- Carries the head of a reception robot on top of its column and lets the head's cables through.
- Lower neighbour: a 3 mm steel plate with an 18 mm cable hole and, 15 mm to either side of it, a 4.5 mm hole.
- Upper neighbours: a plastic neck cover and the head's sheet bracket, stacked. Their lowest face is 142 mm above the plate. They repeat the two 4.5 mm holes round a 20 mm cable hole.
- The neck cover leaves a space 90 mm across near the top.
- The body's plastic collar is lowered over the post and surrounds it with a 41 mm hole, 52 to 55 mm above the plate.
- Load: a 1 kg head, and a 40 N push from any side 180 mm above the plate.
- The head must not turn or work loose.
- One per robot, 1,000 a year.

The push gives 40 N × 180 mm = 7.2 N m at the plate, which a slim post could carry. The joints and the cable hole set the size instead.

I take 6061 aluminium tube, 40 mm outside and 20 mm inside, and face it to 142 mm on the lathe. The bore matches the cable hole above, and the outside clears the collar's hole by 0.5 mm all round. The 10 mm wall has room for M4 threads on the 30 mm spacing, with 3 mm of metal on each side of them. Two threads in each end, 12 mm deep, stop the head from turning. They don't keep it from working loose: the upper screws pass through the plastic neck cover, which creeps when clamped and would let their tension fade. So I order all four M4 screws with a nylon locking patch. That keeps them from backing out, but doesn't hold their tension. For that I ask the neck cover's designer to open its two screw holes to 7.2 mm and fit steel sleeves, 7 mm outside, 4.5 mm inside and as long as the cover is thick, 3 mm. The sleeves will stand wholly on the post's end face, and the head's bracket will then clamp onto the post through metal alone. The neck cover doesn't have the opened holes or the sleeves yet; until it does, the upper screws clamp through plastic and can lose their tension.

The wide end face keeps the screw forces low: for a push across the screw line, 7.2 N m / 20 mm is 360 N, shared by two screws. At the top the sleeves bear only 3.5 mm to each side of that line, but the push is just 38 mm higher: 1.52 N m / 3.5 mm is 434 N, again shared by two. Bending stress in the tube is only about 1.2 MPa. Both outer rims are chamfered by 0.5 mm.

The part in CadQuery (millimetres):

```python
"""Neck post."""

import cadquery as cq

WALL = 3
NECK_TOP = 1398
DECK_T = 3
UPRIGHT_TOP = 1250
POST_NECK_D, POST_BORE, POST_BOLTS = 40, 20, 30
SIDES = (1, -1)  # the robot's left (+x) and right

PITCH = {3: 0.5, 4: 0.7, 5: 0.8, 6: 1, 8: 1.25}
NECK_POST_LENGTH = NECK_TOP - WALL - UPRIGHT_TOP - DECK_T
NECK_POST_BORES = [(s * POST_BOLTS / 2, 0) for s in SIDES]

post = (
    cq.Workplane("XY")
    .circle(POST_NECK_D / 2)
    .extrude(NECK_POST_LENGTH)
    .edges("%CIRCLE")
    .chamfer(0.5)
    .faces(">Z")
    .workplane(origin=(0, 0, 0))
    .hole(POST_BORE)
)
for end in (">Z", "<Z"):  # for M4 screws with a nylon locking patch
    for d, depth in ((4 - PITCH[4], 15), (4, 12)):
        post = (
            post.faces(end)
            .workplane(origin=(0, 0, 0))
            .pushPoints(NECK_POST_BORES)
            .hole(d, depth)
        )

result = post
```
